At the heart of a 16.2 kg balance with 0.1 g steps, this part guides the load straight down and reduces it to about 2.4 N at a coil. In mm from the base's seats under the pan's centre, it stands at x = -156 and -98 on 4 mm dowels (y = 0) and M5 screws (y = ±17); the pan carrier sits at z = 57 on dowels at (0, ±19) and M5 screws at (±8, ±17), with an M5 hook below. Lever arms flank it at y = ±25.8, on M4 bolts at x = -35 and -47 and 3 mm dowels at -26 and -56, z = 45.5; 4 mm stop pins sit at x = -98, z = 35.5. The magnet's 5 mm pin stands at x = -130, y = 0, z = 22, amid four M3 screws at x = -141 and -119, y = ±19.05; a cover lies at z = 62 on M4 screws at (-99, ±17). 4.7 mm lamp and sensor cans face each other at x = -161.5, z = 31, across a 1.5 mm vane at y = 3.75. Loads of 159 N, or 280 N in overload, act up to 154 mm off-centre; 2,000 yearly.

Separate guides, link and lever would slip at their joints by more than this balance can measure, so I make them from one block of 7075-T6. It is milled, drilled and tapped first. Wire erosion comes last, because the finished hinges would not survive cutting forces. When the pan carrier's two dowels are pressed in, the underside of that end must rest on the press: the link's hinges, 5 mm² each, yield at about 2,500 N.

Two parallel guides, 48 mm apart, keep the receiver upright. Their hinges are 0.3 mm thick over the 50 mm width. Full load 154 mm off-centre, 172 mm from the link, puts 159 x 172 / 48 = 570 N into each guide, or 38 MPa. The 280 N of an overload there make it 1,003 N, or 67 MPa.

The lever's short arm is 1.6 mm and its coil arm 110 mm, a ratio of 69 : 1. Its hinges are 0.1 mm thick so that they bend with little force; 159 N over 5 mm² is 32 MPa, and 280 N in overload is 56 MPa. 7075-T6 yields near 500 MPa.

The upper guide starts from a tongue that two M4 screws bend slightly, which trims the remaining corner error. Lamp and sensor sit in towers of the same block, 5 mm apart, so no screwed joint between them and the fulcrum can shift the null.

CAD program (build123d, mm):

```python
"""Cell block. Its origin lies 24 mm below the base's seats, so heights here are 24 more than those measured from the seats. The upper guide is rooted on a tongue, which two screws draw down through disc springs: both together trim the corner load along x, one alone along y."""

from math import cos, radians, sin
from build123d import *

SEAT_Z = 24
CELL_W, CELL_BACK, CELL_HEEL, CELL_FRONT, SHELF_Z, COLUMN, COLUMN_Z = 50, -166, -89, 14, 46, (-104, -94), 86
GUIDE_X, GUIDE_Z, GUIDE_T, RECEIVER_BACK, RECEIVER_Z = (-79, -17), (26, 80), 6, -13, 81
HINGE_T, LEVER_HINGE_T, SLOT = 0.3, 0.1, 0.5
FULCRUM_X, FULCRUM_Z, SHORT_ARM, LONG_ARM = -20, 65, 1.6, 110
LEVER_BACK, LINK_Z, LINK_FOOT_X = -60, 42, -23
CELL_PADS, CELL_SCREW_Y, YOKE_SCREW_X, YOKE_DOWEL_Y, DOWEL_DEPTH = (-156, -98), 17, 8, 19, 8
TRIM_X = -87.5
TRIM_Y = 19
TRIM_BIAS = 0.02
ARM_Z = 59.5
ARM_SCREWS = (-35, -47)
ARM_DOWELS = (-26, -56)
ARM_SCREW_Z = 69.5
STOP_X = -98
LID_CIRCLE = 44
CORE_PIN_D = 5
CORE_PIN_DEPTH = 6
CARRIER_T = 1.5
TAIL_W = 3
VANE_R = 31.5
TOWER_L = 9
TOWER_W = 6
TOWER_GAP = 5
BEAM_Z = 55
CAN_D = 4.7
SIDES = (-1, 1)
UP = (0, 0, 1)
DOWN = (0, 0, -1)
FRONT = (0, -1, 0)


def corners(x, y, about=(0, 0)):
    return [(about[0] + i * x, about[1] + j * y) for i in SIDES for j in SIDES]


def ring_of(d, angles):
    return [(d / 2 * cos(radians(a)), d / 2 * sin(radians(a))) for a in angles]


YOKE_SCREWS = corners(YOKE_SCREW_X, CELL_SCREW_Y)
CELL_SCREWS = [(x, s * CELL_SCREW_Y) for x in CELL_PADS for s in SIDES]
CELL_DOWELS, YOKE_DOWELS = [(x, 0) for x in CELL_PADS], [(0, s * YOKE_DOWEL_Y) for s in SIDES]
HOOD_SCREWS, TRIM_SCREWS = [(sum(COLUMN) / 2, s * CELL_SCREW_Y) for s in SIDES], [(TRIM_X, s * TRIM_Y) for s in SIDES]
COIL_X = FULCRUM_X - LONG_ARM
LID_HOLES = ring_of(LID_CIRCLE, (60, 120, 240, 300))
VANE_X = COIL_X - VANE_R
VANE_Y = TAIL_W / 2 + 1.5 * CARRIER_T
TOWER_Z, TOWER_Y = BEAM_Z + TOWER_L / 2, TOWER_GAP / 2 + TOWER_W


def drill(points, way, d, depth):
    with Locations(*[seat(p, way) for p in points]):
        Cylinder(d / 2, depth, align=ON_END, mode=Mode.SUBTRACT)


def tap(points, way, d, depth, core_depth):
    """A blind thread, with its core hole running on."""
    drill(points, way, d, depth)
    drill(points, way, d - PITCH[d], core_depth)


def ream(points, way, d, depth, fit=-0.03):
    """A blind seat for a dowel of diameter d, with its pilot hole running on."""
    drill(points, way, d + fit, depth + 0.5)
    drill(points, way, d - 0.2, depth + 1.5)


def seat(point, way=UP):
    return Plane(point, z_dir=way).location


def at_z(places, z):
    return [(x, y, z) for x, y in places]


ON_END = (Align.CENTER, Align.CENTER, Align.MIN)
PITCH = {3: 0.5, 4: 0.7, 5: 0.8, 8: 1.25}


def cell_cuts():
    """The eroded circles (x, z, diameter), which leave the hinges between them, and the slots from one to the next."""
    low, high = GUIDE_Z[0] + GUIDE_T, GUIDE_Z[1] - GUIDE_T
    behind, between, ahead = (FULCRUM_X + k * SHORT_ARM / 2 for k in (-1, 1, 3))
    # The hinge on the trim tongue is cut high, so that the screws can draw it through parallel
    circles = [(x, z + (TRIM_BIAS if x == GUIDE_X[0] and z >= high else 0), GUIDE_T - HINGE_T) for x in GUIDE_X for z in (low, high, *GUIDE_Z)]
    circles += [(x, z, SHORT_ARM - LEVER_HINGE_T) for x, z in ((behind, FULCRUM_Z), (between, FULCRUM_Z), (ahead, FULCRUM_Z), (between, LINK_Z), (ahead, LINK_Z))]
    paths = [[(COLUMN[1], high), (ahead, high), (ahead, LINK_Z)], [(LEVER_BACK, high), (LEVER_BACK, FULCRUM_Z), (behind, FULCRUM_Z)],
             [(GUIDE_X[0], low), (GUIDE_X[1], low)], [(LINK_FOOT_X, low), (LINK_FOOT_X, LINK_Z), (between, LINK_Z), (between, FULCRUM_Z)]]
    slots = [(min(a[0], b[0]) - SLOT / 2, min(a[1], b[1]) - SLOT / 2, max(a[0], b[0]) + SLOT / 2, max(a[1], b[1]) + SLOT / 2) for path in paths for a, b in zip(path, path[1:])]
    return circles, slots


POT_SCREWS = [(COIL_X + x, y) for x, y in LID_HOLES]

circles, slots = cell_cuts()
with BuildPart() as cell:
    with BuildSketch(Plane.XZ):
        Polygon((CELL_BACK, SEAT_Z), (CELL_HEEL, SEAT_Z), (CELL_HEEL, GUIDE_Z[0]), (CELL_FRONT, GUIDE_Z[0]), (CELL_FRONT, RECEIVER_Z), (RECEIVER_BACK, RECEIVER_Z), (RECEIVER_BACK, GUIDE_Z[1]),
                (COLUMN[1], GUIDE_Z[1]), (COLUMN[1], COLUMN_Z), (COLUMN[0], COLUMN_Z), (COLUMN[0], SHELF_Z), (CELL_BACK, SHELF_Z), align=None)
        for x, z, d in circles:
            with Locations((x, z)):
                Circle(d / 2, mode=Mode.SUBTRACT)
        for x0, z0, x1, z1 in slots:
            with Locations((x0, z0)):
                Rectangle(x1 - x0, z1 - z0, align=Align.MIN, mode=Mode.SUBTRACT)
    extrude(amount=CELL_W / 2, both=True)
    with Locations(*[(VANE_X, VANE_Y + s * (TOWER_Y - TOWER_W / 2), SHELF_Z) for s in SIDES]):
        Box(TOWER_L, TOWER_W, TOWER_Z - SHELF_Z, align=ON_END)
    drill([(VANE_X, CELL_W / 2, BEAM_Z)], FRONT, CAN_D + 0.1, CELL_W)
    tap(at_z(CELL_SCREWS + [(0, 0)], SEAT_Z), UP, 5, 14, 17)
    tap(at_z(YOKE_SCREWS, RECEIVER_Z), DOWN, 5, 14, 17)
    tap(at_z(HOOD_SCREWS, COLUMN_Z), DOWN, 4, 9, 11)
    tap(at_z(POT_SCREWS, SHELF_Z), DOWN, 3, 10, 11.5)
    tap(at_z(TRIM_SCREWS, GUIDE_Z[1]), DOWN, 4, 15.5, 17.5)
    drill(at_z(TRIM_SCREWS, GUIDE_Z[1]), DOWN, 4.5, GUIDE_T)
    drill([(x, CELL_W / 2, ARM_SCREW_Z) for x in ARM_SCREWS], FRONT, 4.3, CELL_W)
    ream(at_z(CELL_DOWELS, SEAT_Z), UP, 4, DOWEL_DEPTH)
    ream(at_z(YOKE_DOWELS, RECEIVER_Z), DOWN, 4, DOWEL_DEPTH)
    ream([(COIL_X, 0, SHELF_Z)], DOWN, CORE_PIN_D, CORE_PIN_DEPTH)
    for s in SIDES:
        ream([(STOP_X, s * CELL_W / 2, ARM_Z)], (0, -s, 0), 4, DOWEL_DEPTH)
        # The arms' dowels slip in, so that no press bears on the lever's hinges
        ream([(x, s * CELL_W / 2, ARM_SCREW_Z) for x in ARM_DOWELS], (0, -s, 0), 3, DOWEL_DEPTH, 0.03)

result = cell.part
```
